- Fixed half of a door latch. The door's tongue swings up behind it, and must be drawn in until the seal is squeezed.
- It sits inside a hollow door jamb, on the inner face of its 2.5 mm skin. Datum: that face, the doorway's edge, the spindle's height.
- The jamb's side and bend take up the first 5.5 mm from the edge.
- M8 × 16 bolts come through the skin from outside, 45 mm from the edge, at heights 0 and −130.
- Tongue: stainless, 8 mm thick, 30 wide. It turns about a spindle 100 mm before the edge, and its tip ends 30 mm past the edge. Shut, its near face is 15.2 mm from the skin.
- With the seal just touching, the tongue stands 3 mm closer to the skin.
- Load: half the seal's 300 N and half a gust's 454 N, about 380 N, pressing it against the skin.
- Damp air, rubbing at every closing.
- 120 a year.

Rubbing would soon wear through paint or plating, so the keeper is bare 304 stainless. The tongue is stainless too, and the two would gall if they rubbed dry: grease the ramp and the level face at assembly and at every service. It is sawn from flat bar 60 × 15 mm, 170 mm long, tapped, and its ramp is milled.

- Ramp: the edge toward the door is 11 mm thick and rises 4 mm over 14 mm. The tongue arrives 12.2 mm from the skin, so it gets over the edge with 1.2 mm to spare, climbs, and pulls the door in.
- Behind the ramp the face is level, 15 mm thick, with 0.2 mm left to the shut tongue. The tongue's last 8 mm end over this level part, so a gust on the door can't push it back down the slope.
- The near edge stands 8 mm from the doorway's edge, 2.5 mm clear of the jamb's bend, so the keeper lies flat.
- The 380 N press its upper end onto the skin, 20 mm from the top; the bolts only locate it.
- Both M8 threads go through. The bolts reach 13.5 mm in and end below the rubbing face.

The model, in build123d:

```python
"""Keeper. The tongue climbs its ramp, and draws the door onto the seal.

x = 0 is the bolts' line, and the doorway's edge lies at x = 45; y = 0 is the skin's inner face, z = 0 the spindle's height.
"""

from math import dist
from build123d import *

KEEPER_PITCH = 130
KEEPER_T = 15
KEEPER_W, KEEPER_EDGE, KEEPER_RAMP = 60, 37, (14, 4)  # its edge toward the door; the ramp's length and rise
CUT = Mode.SUBTRACT
WAY = {"X": (1, 0, 0), "Y": (0, 1, 0), "Z": (0, 0, 1)}


def across(axis, at):
    return {"X": Plane.YZ.offset(at), "Y": Plane.XZ.offset(-at), "Z": Plane.XY.offset(at)}[axis]


def face_of(outline):
    """A face from corners (u, v) or (u, v, radius)."""
    points = [p[:2] for p in outline]
    clockwise = sum(a[0] * b[1] - b[0] * a[1] for a, b in zip(points, points[1:] + points[:1])) < 0
    with BuildSketch() as sketch:
        Polygon(*(points[::-1] if clockwise else points), align=None)
        for r in {p[2] for p in outline if len(p) > 2 and p[2]}:
            fillet([v for v in sketch.vertices() if any(p[2:] == (r,) and dist(p[:2], (v.X, v.Y)) < 1e-4 for p in outline)], r)
    return sketch.face()


def prisms(axis, outlines, start, end, mode=Mode.ADD):
    faces = [face_of(outline) for outline in outlines]
    with BuildSketch(across(axis, min(start, end))) as sketch:
        add(faces)
    extrude(sketch.sketch, abs(end - start), dir=WAY[axis], mode=mode)


def prism(axis, outline, start, end, mode=Mode.ADD):
    prisms(axis, [outline], start, end, mode)


def rounds(axis, d, start, end, at=((0, 0),), bore=0, mode=Mode.ADD):
    with BuildSketch(across(axis, min(start, end))) as sketch:
        with Locations(*at):
            Circle(d / 2)
            if bore:
                Circle(bore / 2, mode=CUT)
    extrude(sketch.sketch, abs(end - start), dir=WAY[axis], mode=mode)


def holes(axis, d, start, end, at=((0, 0),)):
    if at:
        rounds(axis, d, start, end, at, mode=CUT)


def keeper_section():
    length, rise = KEEPER_RAMP
    return [(KEEPER_EDGE - KEEPER_W, 0), (KEEPER_EDGE, 0), (KEEPER_EDGE, KEEPER_T - rise), (KEEPER_EDGE - length, KEEPER_T), (KEEPER_EDGE - KEEPER_W, KEEPER_T)]


with BuildPart() as keeper:
    prism("Z", keeper_section(), -KEEPER_PITCH - 20, 20)
    holes("Y", 8, 0, KEEPER_T, [(0, 0), (0, -KEEPER_PITCH)])

result = keeper.part
```
